A 400 W servo motor needs a rear closure that supports its shaft's rear bearing and carries the brake.

Datum: the motor housing's rear rim, distances positive to the rear.
- The housing is 82 mm outside and 70.04 mm inside, with three M3 threads on a 76 mm circle. Long screws clamp brake, closure and housing together.
- The bearing, 42 mm outside and 7 mm wide, lies from -2 to +5. It must slide as the shaft warms.
- A wave washer, 41.5 × 36 mm, presses on its outer ring with 36 N in a gap of 1 mm.
- The brake's front face is at +6.5, with a 45 mm centring bore. Its 34 mm hub reaches forward to +7.5.
- Live windings end at -3.5 and need 1.5 mm of air.
- Two 1 mm brake leads leave the brake's front face 32.5 mm from the axis, midway between two of the long screws, and pass forward in a 3 mm sleeve.
- Two motors a robot, 3,000 a year.

Bearing, housing and brake must run true to one another, so this is a turned part with three concentric fits. A 70 mm spigot, 2 mm high, enters the housing. A 42.02 mm seat lets the bearing slide. A 44.98 mm register, 1.5 mm high, centres the brake.

The seat is 8 mm deep for a 7 mm bearing, and the last millimetre is the washer's room. The washer presses on a lip with a 36 mm bore, which matches its inner edge and still clears the brake's hub by 1 mm all round.

The spigot's face stops at -2, which keeps the 1.5 mm of air to the windings.

The rim is 6.5 mm thick. Three 3.2 mm holes for the long screws pass through it, and a 3 mm hole at 32.5 mm radius takes the sleeved leads. I turn it from 6061 bar, which is light and quick to cut.

CAD program (build123d, mm):

```python
"""Large end bell.

z = 0 is the motor's mounting face and z rises to the front, so the housing's rear rim, the brief's datum, lies at z = -44.5.
"""

import math
from collections import namedtuple
from functools import cache
from build123d import *

FORE, AFT, LEFT, RIGHT, UP, DOWN = (Vector(v) for v in ((1, 0, 0), (-1, 0, 0), (0, 1, 0), (0, -1, 0), (0, 0, 1), (0, 0, -1)))
PITCH = {2: 0.4, 2.5: 0.45, 3: 0.5, 4: 0.7, 5: 0.8, 6: 1, 8: 1.25, 10: 1, 16: 1.5, 27: 1.5}
DRILL_POINT = 140
LEAD_IN = 0.5
CLOSE_SLIP = 0.02
Holes = namedtuple("Holes", "kind d depth way mouths")
Pocket = namedtuple("Pocket", "floor corners height")
Track = namedtuple("Track", "centre radius width first last level way depth")


def ring(diameter, count, first=0, centre=(0, 0)):
    turns = [math.radians(first + 360 * k / count) for k in range(count)]
    return [(centre[0] + diameter / 2 * math.cos(t), centre[1] + diameter / 2 * math.sin(t)) for t in turns]


def holes(kind, d, depth, way, level, spots=((0, 0),)):
    """Holes that start on the face at this level and run along way. Spots are (y, z), (x, z) or (x, y)."""
    axis = [abs(c) for c in way].index(1)
    return Holes(kind, d, depth, way, [Vector(*spot[:axis], level, *spot[axis:]) for spot in spots])


def side(y):
    """The plane of a side view at y: sketches in (x, z), extruded to the right."""
    return Plane((0, y, 0), x_dir=FORE, z_dir=RIGHT)


def facing(at, way, x_dir=None):
    return Location(Plane(at, x_dir=x_dir, z_dir=way))


Bearing = namedtuple("Bearing", "name bore outside width")
B6806 = Bearing("6806", 30, 42, 7)
Motor = namedtuple("Motor", "watts d stator_d rotor_d stack bearing seal_d seal_w hollow nose_d nose pilot_d tie tie_length face_screw face_circle brake encoder")
LARGE = Motor(400, 82, 70, 43, 30, B6806, 37, 4, 25, 29, 17, 64, 3, 30, None, None, 15, 10)
PILOT = 1.5
END_FLOAT = 1
BRAKE_LEAD = 3
REGISTER = 1.5
Levels = namedtuple("Levels", "bearing wall spigot rim bell brake tail")


def levels(m):
    """Faces along a motor, from its mounting face at z = 0 back to the encoder's lid."""
    bearing = PILOT - m.seal_w - 1
    wall = bearing - m.bearing.width
    spigot = wall - m.stack - 2
    bell = spigot - m.bearing.width - 1.5
    return Levels(bearing, wall, spigot, spigot - 2, bell, bell - m.brake, bell - m.brake - m.encoder)


def tie_spots(m):
    return ring((m.d + m.stator_d) / 2, 3, 60)


def outline(corners):
    """A flat face through (u, v, radius) corners."""
    face = Face(Wire.make_polygon([corner[:2] for corner in corners]))
    for u, v, *radius in corners:
        if radius and radius[0]:
            face = face.fillet_2d(radius[0], [face.vertices().sort_by_distance((u, v, 0))[0]])
    return face if face.normal_at().Z > 0 else -face


def prism(plane, corners, height):
    return Solid.extrude(plane * outline(corners), plane.z_dir * height)


def chamfered(section):
    """The corners of a turned section; a third number breaks that corner by so much."""
    points = []
    for before, (r, z, *size), after in zip([section[-1], *section], section, [*section[1:], section[0]]):
        for other in (before, after) if size else (None,):
            step = size[0] / math.dist((r, z), other[:2]) if size else 0
            points.append((r + (other[0] - r) * step, z + (other[1] - z) * step) if size else (r, z))
    return points


def turned(section):
    """A solid of revolution about z through (radius, z) corners."""
    with BuildPart() as part:
        with BuildSketch(Plane.XZ):
            Polygon(*chamfered(section), align=None)
        revolve(axis=Axis.Z)
    return part.part


def drilled_depth(group):
    """How deep the drill's full diameter goes: three pitches past a thread, 1 past a reamer."""
    return group.depth + {"tap": 3 * PITCH.get(group.d, 0), "ream": 1}.get(group.kind, 0)


def drill_size(group):
    return round(group.d) - 0.2 if group.kind == "ream" else group.d - (PITCH[group.d] if group.kind == "tap" else 0)


def bow(radius, first, last):
    return Edge.make_three_point_arc(*(ring(2 * radius, 1, angle)[0] for angle in (first, (first + last) / 2, last)))


def track_face(track):
    with BuildSketch() as slot:
        SlotArc(bow(track.radius, track.first, track.last), track.width)
    return side(track.level) * Pos(track.centre) * slot.face()


def cutters(*groups):
    """The metal that these holes, pockets and tracks take away."""
    out = []
    for group in groups:
        if isinstance(group, Track):
            out.append(Solid.extrude(Pos(-group.way) * track_face(group), group.way * (group.depth + 1)))
            continue
        if isinstance(group, Pocket):
            out.append(prism(*group))
            continue
        r, core, bottom = group.d / 2, drill_size(group) / 2, drilled_depth(group)
        point = (0, bottom + core / math.tan(math.radians(DRILL_POINT / 2)))
        flat = [(r, 0), (r, group.depth), (0, group.depth)]
        stepped = [(r, 0), (r, group.depth), (core, group.depth), (core, bottom), point]
        wall = {"tap": stepped, "ream": stepped, "drill": [(r, 0), (r, bottom), point], "cone": [(r, 0), (0, r)],
                "seat": [(r + LEAD_IN, 0), (r, LEAD_IN), *flat[1:]]}.get(group.kind, flat)
        tool = turned([(0, -1), (wall[0][0], -1), *wall]).solid()
        out += [facing(mouth, group.way) * tool for mouth in group.mouths]
    return out


def register_radius(m):
    return m.bearing.outside / 2 + REGISTER


def bell_section(m):
    z, b = levels(m), m.bearing
    floor, seat = z.spigot - b.width - END_FLOAT, (b.outside + CLOSE_SLIP) / 2  # the rear bearing floats against its wave washer, as the shaft grows with heat
    return [(m.seal_d / 2 - 0.5, floor), (seat, floor), (seat, z.spigot, 0.3), (m.stator_d / 2, z.spigot, 0.3),
            (m.stator_d / 2, z.rim), (m.d / 2, z.rim, 0.3), (m.d / 2, z.bell, 0.3),
            (register_radius(m) - CLOSE_SLIP / 2, z.bell), (register_radius(m) - CLOSE_SLIP / 2, z.bell - REGISTER, 0.3), (m.seal_d / 2 - 0.5, z.bell - REGISTER)]


def bell_holes(m):
    z = levels(m)
    return {"ties": holes("drill", m.tie + 0.2, z.rim - z.bell + 1, UP, z.bell, tie_spots(m)),
            "brake leads": holes("drill", BRAKE_LEAD, z.spigot - z.bell + 1, UP, z.bell, [(lead_way(m), 0)])}


@cache
def make_end_bell(m):
    with BuildPart() as bell:
        add(turned(bell_section(m)))
        add(cutters(*bell_holes(m).values()), mode=Mode.SUBTRACT)
    return bell.part


def lead_way(m):
    return m.stator_d / 2 - BRAKE_LEAD / 2 - 1


result = make_end_bell(LARGE)
```
